The belt guard of a generator set is open underneath. This part shuts it between two frame rails, so that no 12 mm test finger reaches belts or damper.

Datum: the crankshaft's axis, and the front of the guard's back plate. y is sideways.
- Rails: inner faces at y = ±570, tops 90 mm below the axis. This part is welded to them.
- The guard's lower edge and the fan shroud's underside are 40 mm above the axis. The shroud ends 266 mm ahead of the back plate.
- The back plate has holes for M6 bolts at y = ±195 and ±520, 88 mm up.
- Damper: radius 170, from 13 to 60 mm ahead.
- Through the back pass the 140 mm crank nose and a 140 mm charging alternator at y = 383, 40 mm down. The alternator shifts 10 mm each way; its bracket covers the place 12 mm behind.
- Two 32 mm water pipes run lengthwise at y = -430, 55 mm below and 5 mm above the axis. They are welded into this part, and hoses join them to the engine.
- The engine is lowered in after this part and before guard and shroud, and rocks by up to 8 mm. Its flat gear cover stands 22 mm behind the front of the back plate, and at the axis's height reaches 250 mm to each side.
- 150 a year.

The tray must close a space into which the engine is lowered afterwards. So it is an open pan with slots in its rear wall, laser cut and folded from one 3 mm sheet of S235.

- **Pan:** it is 1,140 mm wide, to meet both rails, and 295 mm long, so its front wall stands under the shroud. Three walls end 1 mm below guard and shroud.
- **Floor:** its upper face is 187 mm below the axis, 17 mm clear of the damper.
- **Rear wall:** it rises 60 mm inside the guard's back plate. Four tapped M6 holes there save nuts behind the belts.
- **Slots:** both are open at the top. The crank's is 156 mm wide, which leaves 8 mm a side: enough for the rocking, and at rest too little for the finger. But just under the guard's edge the straight sides stand off the round nose, and leave a 15 mm hole at each side. There the gear cover keeps the finger out: from the cover's edge to the slot it is 250 - 78 = 172 mm, and the finger is 80 mm long, with a 50 mm stop that can't follow into the 22 mm gap. The alternator's is 176 mm wide for its shift. That leaves up to 28 mm beside it, and holes of up to 47 mm in the corners under the guard's edge; whether the bracket behind keeps fingers out is to be tested.
- **Pipes:** 32.2 mm holes in front and rear walls pass them.

CAD program (OpenSCAD, mm):

```openscad
// Guard tray. It shuts the guard under the belts and the damper. The crank's nose and the charging alternator are lowered into its slots.
// x = 0 is the front wall's outer face, and the front of the guard's back plate is at x = 295. z = 0 is the floor's underside, and the crankshaft's axis is at z = 190.
// The heights in the list below are from the ground under the set, but CHARGING_AT has its y and z from the crankshaft's axis.

$fn = 96;
eps = 0.01;

RAIL_IN = 570;
CRANK_Z = 610;
JOURNAL_D = 140;
CHARGING_AT = [-1622, 383, -40];
CHARGING_D = 140;
GUARD_Y = 562;
GUARD_ZS = [650, 1815];
// the tray under the belts; the play is round what rocks with the engine
GUARD_FLOOR = 420;
GUARD_TRAY_L = 295;
GUARD_TRAY_T = 3;
GUARD_PLAY = 8;
GUARD_LAP = 60;
GUARD_BOLT_YS = [195, 520];
CHARGING_SWING = 10;
CHARGE_WATER_D = 32;
CHARGE_WATER_Y = -430;
CHARGE_WATER_ZS = [555, 615];

long = GUARD_TRAY_L;
high = GUARD_ZS[0] - GUARD_FLOOR;
t = GUARD_TRAY_T;
bend_radius = t;             // inside the fold
zone = bend_radius + t + 1;  // the fold's width, and the relief at each corner

function arc(centre, r, from, to, steps = 24) =
    [for (i = [0 : steps]) let (a = from + (to - from) * i / steps) centre + r * [cos(a), sin(a)]];

// The section of a folded edge: x points outward and the outer face is at x = 0.
module folded(high) {
    centre = [-bend_radius - t, bend_radius + t];
    polygon(concat(
        [[-zone - eps, 0]],
        arc(centre, bend_radius + t, -90, 0),
        [[0, high], [-t, high]],
        arc(centre, bend_radius, 0, -90),
        [[-zone - eps, t]]
    ));
}

// A folded edge along y, which stops short of the corners.
module flange(high, edge) {
    rotate([90, 0, 0])
        linear_extrude(edge - 2 * zone, center = true)
            folded(high);
}

// A sheet with its four edges folded up, with reliefs.
module pan() {
    translate([zone, zone - RAIL_IN, 0])
        cube([long - 2 * zone, 2 * (RAIL_IN - zone), t]);
    for (side = [-1, 1])
        translate([long / 2, side * RAIL_IN, 0])
            rotate(side * 90)
                flange(high - 1, long);
    rotate(180)
        flange(high - 1, 2 * RAIL_IN);
    translate([long, 0, 0])
        flange(high + GUARD_LAP, 2 * RAIL_IN);
}

// Extrudes a sketch, drawn in (y, z), along x.
module pad_x(start, end) {
    translate([start, 0, 0])
        rotate([90, 0, 90])
            linear_extrude(end - start)
                children();
}

// A slot with a round bottom, open at the top.
module slot(d, swing, y, z) {
    r = d / 2 + GUARD_PLAY;
    axis_z = CRANK_Z + z - GUARD_FLOOR;
    hull() {
        for (side = [-1, 1])
            translate([y + side * swing, axis_z])
                circle(r, $fn = 192);
        translate([y - r - swing, axis_z])
            square([2 * (r + swing), high + 2 * r - axis_z]);
    }
}

difference() {
    pan();

    pad_x(long - t - eps, long + eps) {
        // room for the guard's corners
        for (side = [-1, 1])
            translate([side * (GUARD_Y + 6), high + GUARD_LAP - 1])
                square([24, 2 * GUARD_LAP], center = true);

        slot(JOURNAL_D, 0, 0, 0);
        slot(CHARGING_D, CHARGING_SWING, CHARGING_AT[1], CHARGING_AT[2]);

        // the guard's bolts
        for (side = [-1, 1], y = GUARD_BOLT_YS)
            translate([side * y, high + GUARD_LAP - 12])
                circle(d = 6);
    }

    // the charge water's pipes
    pad_x(-eps, long + eps)
        for (z = CHARGE_WATER_ZS)
            translate([CHARGE_WATER_Y, z - GUARD_FLOOR])
                circle(d = CHARGE_WATER_D + 0.2);
}
```
